Wanted: the piece that joins a motor shaft to the friction disc of its holding brake. All positions run rearwards from the piece's front end.

The shaft is 11.97 mm across and reaches to 16 mm. Its 4 x 4 x 12 key lies from 1.5 to 13.5 mm and stands 1.5 mm above it. The disc has a 26 mm square hole with 3 mm corners, from 0.2 to 7 mm, of which the first 1.2 mm is a lead-in. It must slide freely by 0.12 mm, yet turn by no more than about half a degree on the square. Behind it, the brake's armature and magnet have a 21.5 mm bore, from 7 mm on, that must not be touched. A hard push on the shaft can move it rearwards by 1.6 mm.

The torque is 7 Nm, held either way, dry. The piece must not creep along the shaft. We build 20,000 a year.

A square for the disc and a round neck for the narrow bore behind it make this a turned piece with four milled flats. C45 steel suits the key's pressure: 7 Nm at 6 mm radius is 1,170 N on the key.

The square is 25.92 mm across, 0.08 mm under the hole, which gives the half degree and lets the disc slide. Its corners are rounded to 3.5 mm to stay clear of the hole's 3 mm ones. It is 4.5 mm long: it drives the disc over 3.1 mm beyond the lead-in, and ends 2.5 mm before the armature, so a 1.6 mm push does not reach it.

The neck is 20 mm across, with 0.75 mm a side in the 21.5 mm bore, and takes the total length to 14 mm to cover the key. The keyway is broached through, 0.3 mm clear of the key's top. An M4 set screw at 10 mm, a quarter turn from the key, stops creep.

The part in build123d (millimetres):

```python
"""Hub. The square drives the disc with half a degree of play; the neck runs free in the armature."""

from build123d import *

CHAMFER = 0.5
HUB_KEY = (4, 12, 2.5, 87.5)
HUB_AF, HUB_PLAY, HUB_R, HUB_SQUARE_L = 26, 0.08, 3.5, 4.5  # the square clears the armature even when a push moves the shaft 1.6 rearwards
HUB_D, HUB_L, HUB_BORE, HUB_KEYWAY, SET_SCREW_AT = 20, 14, 12, 7.8, 10
UP = (Align.CENTER, Align.CENTER, Align.MIN)
OUTWARD = (Align.MIN, Align.CENTER)
CUT = Mode.SUBTRACT

with BuildPart() as hub:
    Cylinder(HUB_D / 2, HUB_L, align=UP)
    chamfer(hub.edges().sort_by(Axis.Z)[-1], CHAMFER)
    with BuildSketch():
        RectangleRounded(HUB_AF - HUB_PLAY, HUB_AF - HUB_PLAY, HUB_R)
    extrude(amount=HUB_SQUARE_L)
    with BuildSketch():
        Circle(HUB_BORE / 2)
        Rectangle(HUB_KEYWAY, HUB_KEY[0], align=OUTWARD)
    extrude(amount=HUB_L, mode=CUT)
    with Locations(Pos(0, 0, SET_SCREW_AT) * Rot(-90, 0, 0)):
        Cylinder(4 / 2, HUB_D, align=UP, mode=CUT)  # M4

result = hub.part
```
